Each of the 18 slots in a servo motor's stator needs insulation between the copper and the iron, which makes 180,000 pieces a year. The stack is 90 mm long. A slot runs from 31 to 44.5 mm from the axis, widens evenly from 5.9 to 10.6 mm, and has R4 corners at its bottom. Its 2.5 mm mouth opens to the bore and is closed later by a separate wedge, whose legs reach 4.5 mm into the slot. The slot takes 56 turns of 0.71 mm wire, which bend sideways just beyond the stack. The winding is fed from 600 V, is tested at 2.2 kV, and may reach 155 °C.

Copper must not touch iron on three sides of the slot, and the fourth side has to stay open for winding. That makes the liner a folded U. I die-cut it from 0.25 mm PPSU film and fold it hot, which is quick and takes little of the slot from the copper. The test puts 2,200 / 0.25 = 8.8 kV on each millimetre, and the film's 180 °C rating covers the winding.

The U follows the slot's walls and its rounded bottom. Its legs end 0.25 mm short of the tooth tips, so the wedge's legs can lap them by 4.25 mm and no straight path is left from wire to tooth.

The wire bends right at the end of the stack, where the sheet edges would cut it. The liner is therefore 96 mm long and stands out 3 mm at each end.

The model, in OpenSCAD:

```openscad
// Slot liner.

$fn = 96;

SHEET = 0.5;
SHEETS = 180;
STACK_L = SHEETS * SHEET;
SLOTS = 18;
SLOT_ANGLE = 360 / SLOTS;
LAMINATE = 0.25;

tooth = 5;
tip = 31;
bottom = 44.5;
corner = 4;
cuff = 3;

// Between parallel-sided teeth, at x from the axis.
function slot_half_width(x, inset = 0) =
    let (half = SLOT_ANGLE / 2)
    x * tan(half) - (tooth / 2 + inset) / cos(half);

// The slot from start outward, less a lining.
module slot_room(inset, start) {
    r = corner - inset;
    x = bottom - corner;                   // centres of the corner arcs
    y = slot_half_width(x, inset + r);
    side = x - r * sin(SLOT_ANGLE / 2);    // where the sides meet the arcs

    hull() {
        polygon([
            [start, -slot_half_width(start, inset)],
            [side, -slot_half_width(side, inset)],
            [side, slot_half_width(side, inset)],
            [start, slot_half_width(start, inset)]
        ]);
        for (s = [-1, 1])
            translate([x, s * y])
                circle(r);
    }
}

module lining() {
    linear_extrude(STACK_L + 2 * cuff)
        difference() {
            slot_room(0, tip + LAMINATE);
            slot_room(LAMINATE, tip);
        }
}

lining();
```
